- Connects the end of a corrugated stainless hose to a fixed female port, and is screwed in with a wrench.
- Datum: the hose core's cut.
- Port: 1-11.5 NPT to ASME B1.20.1, pipe diameter 33.4 mm, effective thread 17.3 mm.
- Core: bore 33 mm, 33.4 mm outside at the cut. Valleys lie 6, 12 and 18 mm inside.
- Welding softens the corrugations as far as the third valley, so they need backing from within. A collar outside holds the hose still up to 19.4 mm; beyond that it flexes and must not be touched.
- The TIG bead runs from the core's cut to 3 mm outward along this part.
- End pull 2.4 kN at 20.7 bar; 9.5 kN without breaking.
- Water or glycol mix, 6 to 13 °C, 76 l/min, with little loss.
- 5,000 a year.

The hexagon sets the stock: 36 mm hexagon bar in 304, sawn and then turned in two chuckings, so the flats need no milling. They stand clear of the 33.4 mm thread.

The tube end is 32.5 mm in diameter, 0.25 mm clear of the core all round. At 19 mm long it backs the third valley and stops 0.4 mm before the hose begins to flex. A step up to 33.4 mm butts on the core's cut and sets the depth. The 14 mm neck leaves 11 mm between the bead and the hexagon.

The 24 mm shank holds the 17.3 mm of effective thread, with 6.7 mm for the tool to run out. The bore is 25.4 mm, which leaves about 1.8 mm of wall under the thread near the tip. It flares to 29 mm over the last 6 mm inside the hose, to ease the change of section.

The model, in FreeCAD:

```python
"""Nipple. Tube end, weld neck, hexagon and 1 in NPT male thread."""

import FreeCAD as App
import Part
from FreeCAD import Vector
from math import cos, radians, sin, tan

BORE = 25.4
EDGE = 0.5
CROWN = 30  # degrees from the end face, on the corners of wrench flats
WELD_BORE = 29  # the bores flare out toward the core
FLARE_L = 6
PIPE_D = 33.4
NPT_PITCH = 25.4 / 11.5
NPT_DEPTH = 0.8 * NPT_PITCH
NPT_TAPER = 1 / 16
NPT_TIP_D = 32.6
NPT_CONE_L = (PIPE_D - NPT_TIP_D) / NPT_TAPER  # beyond it the crests are flat
CORE_BORE = 33
PILOT_D = CORE_BORE - 0.5  # each fitting's tube end centres it, and backs the corrugations that welding softens
PILOT_L = 19  # past the third valley, and still within the collar
NIPPLE_AF = 36
NIPPLE_FACE_D = 35
NIPPLE_NECK = 14
NIPPLE_HEX = 10
NIPPLE_SHANK = 24
NIPPLE_L = NIPPLE_NECK + NIPPLE_HEX + NIPPLE_SHANK


def turned(profile):
    """A body of revolution about z through (diameter, z) points."""
    points = [(0, profile[0][1]), *((d / 2, z) for d, z in profile), (0, profile[-1][1])]
    wire = Part.makePolygon([Vector(x, 0, z) for x, z in [*points, points[0]]])
    return Part.Face(wire).revolve(Vector(0, 0, 0), Vector(0, 0, 1), 360)


def crown(face_d, d):
    """How far the crown has fallen from the face at diameter d."""
    return (d - face_d) / 2 * tan(radians(CROWN))


def flats(across, count, face_d, z0, z1):
    """Wrench flats from z0 to z1, crowned at both ends."""
    corners = across / cos(radians(180 / count))
    wide = corners + 1
    angles = [radians(360 / count * i) for i in range(count)]
    points = [Vector(corners / 2 * cos(a), corners / 2 * sin(a), z0) for a in angles]
    prism = Part.Face(Part.makePolygon([*points, points[0]])).extrude(Vector(0, 0, z1 - z0))
    return prism.common(
        turned([(face_d, z0), (wide, z0 + crown(face_d, wide)), (wide, z1 - crown(face_d, wide)), (face_d, z1)])
    )


WELD_END = [(PILOT_D - 2 * EDGE, -PILOT_L), (PILOT_D, EDGE - PILOT_L), (PILOT_D, 0), (PIPE_D, 0)]  # the step butts on the core's cut
FLARE = [(WELD_BORE, -PILOT_L), (BORE, FLARE_L - PILOT_L)]
NPT_MALE = [(PIPE_D, NIPPLE_L - NPT_CONE_L), (NPT_TIP_D + NPT_DEPTH * NPT_TAPER, NIPPLE_L - NPT_DEPTH), (NPT_TIP_D - 2 * NPT_DEPTH, NIPPLE_L)]

nipple = (
    turned([*WELD_END, *NPT_MALE])
    .fuse(flats(NIPPLE_AF, 6, NIPPLE_FACE_D, NIPPLE_NECK, NIPPLE_NECK + NIPPLE_HEX))
    .cut(turned([*FLARE, (BORE, NIPPLE_L - EDGE), (BORE + 2 * EDGE, NIPPLE_L)]))
    .removeSplitter()
)

result = nipple
Part.show(result)
```
